In a toy's battery box, two contacts end the chain of AA cells and pass the current to a wire. One sits in the upper half of the box and one in the lower. Both should be the same piece, 100,000 a year.

Datum: the contact's middle on the end wall, "out" being toward the box's outer face.
- The cell's axis is 7.3 mm to one side, the same side in both halves. Its end is 5.25 mm off the wall and may be a 5.1 mm nub or a flat.
- The cell drops in from outside, along the wall.
- A slot outward of the datum holds the contact. It is 5.7 mm wide and 0.5 mm deep, with 3.6 mm of its front open, and ends 6.7 mm out. Ribs behind that front narrow it to 0.18 mm and press the contact against the wall.
- A 0.9 mm wire is soldered on 5.7 mm inward of the datum.
- A plastic barrier 6.8 mm inward of the datum parts the two contacts and keeps each from sliding out of its slot.
- About 3 N on the cell, up to 0.75 A.

One piece for both halves means that it must work either way up, so I give it two equal tangs, one outward and one inward. Whichever points outward goes into the slot. Its barbs measure 6.1 mm across and bite into the 5.7 mm slot. The other is a free tab for the solder joint.

The piece is stamped from 0.2 mm spring steel 301 with nickel plating. Its single leaf, 5 mm wide, rises at 47° to a flat pad 1.8 mm long. Under a cell, the pad starts about 8.4 mm from the datum and the nub reaches to 9.85 mm, so they overlap by about 1.4 mm.

A cell dropping in would catch on a plain edge. Two small wings beside the pad bend back by 40° and lead it on from either side. On the free leaf their tips are 4.8 mm off the wall, so they still lie behind the cell's end at 5.25 mm. Beyond the pad, a strut turns down to within about 0.2 mm of the wall under a cell and stops a hard push from flattening the leaf.

At 3 N the bend sees 3 × 6.3 × 6 / (5 × 0.2²) = 570 MPa, within what hard 301 strip carries.

The program draws the leaf free. With a first bend of 42°, it would only touch the cell and press with no force. The leaf is about 8.5 mm long on the slope, so 3 N bends it by 3 × 6.3² × 8.5 / (3 × 190,000 × 5 × 0.2³ / 12) = 0.5 mm. The first bend is therefore 47°, with the other bends as for 42°. The free pad slopes by 5° and starts about 5.8 mm off the wall, 0.5 mm above the cell's end.

The free strut ends 1.1 mm off the wall. A cell lowers it by 0.5 mm with the pad. The leaf's end also turns, by 3 × 6.3 × 8.5 / (2 × 190,000 × 5 × 0.2³ / 12) = 0.13 rad, and the strut's tip is 3.1 mm farther out, which takes another 0.4 mm. That leaves the 0.2 mm.

CAD program (build123d, mm):

```python
"""Cell terminal, drawn free; a cell presses its leaf about 0.5 mm toward the wall."""

import math
from build123d import *

CELL_L = 50.3
LEAF_T, LEAF_W, LEAF_R, LAND_W, TANG_W, TANG_FROM, TANG_TO = 0.2, 5, 0.8, 3.6, 5.6, 3.4, 6.7
TANG_BARB = 0.25
BARB_AT = 4.9
BARB_L = 1.2
LEAF_BACK = 30.4
LEAF_ANGLE = 42  # at which the pad would just touch a cell
LEAF_RISE = 5  # the first bend is steeper by this, so that the leaf presses with about 3 N
LEAF_PAD, WING_W, WING_ANGLE, WING_L, STRUT_GAP, RUN_OUT = 1.8, 1.3, 40, 1.3, 0.3, 0.3
BOTTOM = (Align.CENTER, Align.CENTER, Align.MIN)


def outline(points, plane=Plane.XY):
    """A face through corner points, which looks along the plane's normal."""
    turn = sum(a[0] * b[1] - a[1] * b[0] for a, b in zip(points, points[1:] + points[:1]))
    with BuildSketch(plane) as face:
        Polygon(*(points if turn > 0 else points[::-1]), align=None)
    return face.sketch


def leaf_run():
    """The slanted length of a leaf whose pad lies on a cell's end."""
    a = math.radians(LEAF_ANGLE)
    return (LEAF_BACK - CELL_L / 2 - LEAF_T - (2 * LEAF_R + LEAF_T) * (1 - math.cos(a))) / math.sin(a)


def strut_run():
    """The length of a leaf's end, which meets the wall before the leaf is overbent."""
    return LEAF_BACK - CELL_L / 2 - LEAF_T - LEAF_R - STRUT_GAP


def bent_strip(first, steps, width):
    """A strip that starts along +x and bends toward +z: a first length, then (angle, length) for each bend."""
    with BuildLine() as path:
        run, heading = Line((0, LEAF_T / 2), (first, LEAF_T / 2)), 0
        for angle, length in steps:
            heading += angle
            run = PolarLine(JernArc(run @ 1, run % 1, LEAF_R + LEAF_T / 2, angle) @ 1, length, heading)
    with BuildPart() as strip:
        with BuildSketch(Plane.YZ):
            with Locations((LEAF_T / 2, 0)):
                Rectangle(LEAF_T, width)
        sweep(path=path.wire())
    return strip.part.rotate(Axis.X, 90)


def leaf():
    """A contact leaf along +x, from the middle of its land: a ramp, a pad with two wings that lead a cell in, and a strut."""
    a, root = math.radians(LEAF_ANGLE), LAND_W / 2 + RUN_OUT
    ramp = bent_strip(root, [(LEAF_ANGLE + LEAF_RISE, leaf_run()), (-LEAF_ANGLE, LEAF_PAD), (-90, strut_run())], LEAF_W)
    wing = bent_strip(LEAF_W / 2 + RUN_OUT, [(-WING_ANGLE, WING_L)], WING_W)
    pad = root + (2 * LEAF_R + LEAF_T) * math.sin(a) + leaf_run() * math.cos(a) + LEAF_PAD / 2
    rise = Pos(root, 0, LEAF_R + LEAF_T) * Rot(0, -LEAF_RISE, 0) * Pos(-root, 0, -LEAF_R - LEAF_T)  # about the first bend's centre, as the pad rises
    with BuildPart() as part:
        add(ramp)
        with Locations(*[rise * Pos(pad, 0, LEAF_BACK - CELL_L / 2 - LEAF_T) * Rot(0, 0, turn) for turn in (90, -90)]):
            add(wing)
    return part.part


def tang_side():
    """One edge of a tang, with the barb that bites into its slot."""
    half = TANG_W / 2
    return [(LAND_W / 2, TANG_FROM), (half, TANG_FROM), (half, BARB_AT), (half + TANG_BARB, BARB_AT), (half, BARB_AT + BARB_L), (half - 0.3, TANG_TO)]


strip = leaf()
leaves = (180,)
tangs = (1, -1)

side = [(LAND_W / 2, 0), *tang_side()]
with BuildPart() as part:
    Box(LAND_W, LEAF_W, LEAF_T, align=BOTTOM)
    for way in tangs:
        extrude(outline([(x, way * y) for x, y in side] + [(-x, way * y) for x, y in side[::-1]]), LEAF_T)
    for turn in leaves:
        add(strip, rotation=(0, 0, turn))

result = part.part
```
